A patrol robot's service switches sit behind a hinged flap in its tail, and this frame carries the flap in the body. The body there is a 3 mm ASA skin, slightly curved and leaning in by 10°, with a routed opening 220 mm wide and 84 high, corners R5; the frame goes in from inside. Taking the opening's centre as datum, the flap is 207 × 70 × 6 mm, and its face lies 1.2 mm below the skin's there; at its ends, where the skin has curved back by 2.1 mm, it stands 0.9 mm proud. It turns on two 3 × 16 mm pins, 32 mm above centre, and is held shut by two 6 × 3 mm magnets 30.5 mm below, one in the flap and one in the frame. The switches behind need a clear window 190 mm wide and 42 high. It lives outdoors and sees only a hand's force. We need 50 a year.

The back has to follow a curved, leaning skin while the front stays flat for the flap. At 50 a year that suits sintered PA12, which needs no tool. A flange about 3 mm thick follows the skin's inside and reaches 7 mm past the opening all round, as glue area. The body, 218 × 81 mm, passes through the opening with 1 mm to spare at each end.

The recess leaves the flap 0.5 mm all round and is 6 mm deep, so the flap lies level with the frame. Behind it a 5 mm ledge remains round a window of 200 × 52 mm. The lower ledge is 9.5 mm high, enough for the magnet's 6.2 mm pocket, which leaves 2 mm of floor. The pin holes are 3.1 mm, for glue, and run in from the ends, so the pins can be pushed in once the flap is in place. That must be done before the frame is bonded in, as the skin then lies 1 mm off its ends and blocks the holes.

The model, in build123d:

```python
"""Flap frame. Bonded in the tail from inside.

Drawn where it sits in the robot: x runs to the tail, and z up from the floor. The opening's centre, on the skin's outside, is at (377.3, 0, 465).
"""

import math
from collections import namedtuple
from functools import cache
from build123d import *

ON_BASE = (Align.CENTER, Align.CENTER, Align.MIN)
PITCH = {3: 0.5, 4: 0.7, 5: 0.8, 6: 1, 8: 1.25}
BOND = 0.05  # glue line
Drilling = namedtuple("Drilling", "at along d depth kind sink", defaults=("drill", 0))
AXLE_X = 280
SKIN_ROWS = [(100, 420, 305), (400, 390, 292), (700, 327, 256), (1000, 225, 174)]  # height, half length, half width
SKIN_POWER = 3.8
WALL = 3
SHELL_INSET = 2
WING_NOSE = 430
TRIM_R = 5  # corners that the trimming cutter leaves
BOND_FLANGE = 7
FLAP = (207, 70, 6)
FLAP_Z = 465
FLAP_SUNK = 1.2
FLAP_GAP = 0.5
FLAP_FRAME, FLAP_SIGHT, FLAP_SLOT = (218, 81, 11), (200, 52), (220, 84)
FLAP_PIN, FLAP_PIN_Y, FLAP_MAGNET, FLAP_MAGNET_Y = (3, 16), (FLAP[1] - FLAP[2]) / 2, (6, 3), -30.5


def drill(table):
    """Cuts drilled, reamed, countersunk and tapped holes; a blind thread's core hole goes three pitches deeper."""
    for hole in table:
        with Locations(Plane(origin=hole.at, z_dir=hole.along)):
            Cylinder(hole.d / 2, hole.depth, align=ON_BASE, mode=Mode.SUBTRACT)
            if hole.kind == "tap":
                Cylinder((hole.d - PITCH[hole.d]) / 2, hole.depth + 3 * PITCH[hole.d], align=ON_BASE, mode=Mode.SUBTRACT)
            if hole.sink:
                Cone(hole.sink / 2, 0, hole.sink / 2, align=ON_BASE, mode=Mode.SUBTRACT)


TURNS = [k * math.pi / 16 for k in range(8, 40)]
SHELL_SPAN = (90, 730)


def skin_size(z):
    """Half length and half width of the body at a height, on the cubic through its rows."""
    weights = [math.prod((z - other[0]) / (row[0] - other[0]) for other in SKIN_ROWS if other is not row) for row in SKIN_ROWS]
    return [sum(w * row[i] for w, row in zip(weights, SKIN_ROWS)) for i in (1, 2)]


def oval(a, b, turn):
    c, s = math.cos(turn), math.sin(turn)
    r = (abs(c) ** SKIN_POWER + abs(s) ** SKIN_POWER) ** (-1 / SKIN_POWER)
    return Vector(a * r * c, b * r * s)


def skin_point(z, turn, inset=0):
    """A point at height z on the surface that lies inset inside the body's."""
    at = lambda z, t: oval(*skin_size(z), t) + Vector(0, 0, z)
    normal = (at(z, turn + 0.001) - at(z, turn - 0.001)).cross(at(z + 1, turn) - at(z - 1, turn)).normalized()
    level = Vector(normal.X, normal.Y)
    return at(z, turn) - level * (inset / level.length**2)


def section_through(points):
    return Face(Wire([Edge.make_spline(points, periodic=True, parameters=list(range(len(points) + 1)))]))


@cache
def skin(inset, z0=SHELL_SPAN[0], z1=SHELL_SPAN[1]):
    with BuildPart() as body:
        loft([section_through([skin_point(z0 + (z1 - z0) * k / 5, t, inset) for t in TURNS]) for k in range(6)])
    return body.part


def slot_plane(z):
    """The plane that touches the shell's outside at the +x end."""
    lean = (skin_size(z - 1)[0] - skin_size(z + 1)[0]) / 2
    return Plane(origin=skin_point(z, 0, SHELL_INSET), x_dir=(0, 1, 0), z_dir=(1, 0, lean))


def flap_slot(margin=0):
    with BuildSketch() as slot:
        with Locations((0, FLAP_Z)):
            RectangleRounded(FLAP_SLOT[0] + 2 * margin, FLAP_SLOT[1] + 2 * margin, TRIM_R + margin)
    return slot.sketch


def bond_flange(shape):
    """A layer on the shell's inside at the +x end, with this outline as seen along x."""
    with BuildPart() as flange:
        with BuildSketch(Plane.YZ.offset(AXLE_X)):
            add(shape)
        extrude(amount=WING_NOSE - AXLE_X)
        add(skin(SHELL_INSET + WALL + BOND), mode=Mode.INTERSECT)
        add(skin(SHELL_INSET + 2 * WALL), mode=Mode.SUBTRACT)
    return flange.part


FLAP_SEAT = slot_plane(FLAP_Z).offset(-FLAP_SUNK - FLAP[2])


def flap_pins(seat, reach):
    """Points on the flap's hinge line, reach to each side of its middle, with the way inward."""
    return [(seat.from_local_coords((s * reach, FLAP_PIN_Y, FLAP[2] / 2)), -s * seat.x_dir) for s in (-1, 1)]


face = FLAP_SEAT.offset(FLAP[2])
with BuildPart() as frame:
    add(bond_flange(flap_slot(BOND_FLANGE)))
    with BuildSketch(face):
        RectangleRounded(*FLAP_FRAME[:2], TRIM_R)
    extrude(amount=-FLAP_FRAME[2])
    with BuildSketch(FLAP_SEAT):
        Rectangle(FLAP[0] + 2 * FLAP_GAP, FLAP[1] + 2 * FLAP_GAP)
    extrude(amount=FLAP_FRAME[2], mode=Mode.SUBTRACT)
    with BuildSketch(FLAP_SEAT):
        RectangleRounded(*FLAP_SIGHT, TRIM_R)
    extrude(amount=-FLAP_FRAME[2], mode=Mode.SUBTRACT)
    drill([Drilling(p, way, FLAP_PIN[0] + 2 * BOND, FLAP_PIN[1]) for p, way in flap_pins(FLAP_SEAT, FLAP_SLOT[0] / 2 + BOND_FLANGE)])
    drill([Drilling(FLAP_SEAT.from_local_coords((0, FLAP_MAGNET_Y)), -FLAP_SEAT.z_dir, FLAP_MAGNET[0] + 4 * BOND, FLAP_MAGNET[1])])

result = frame.part
```
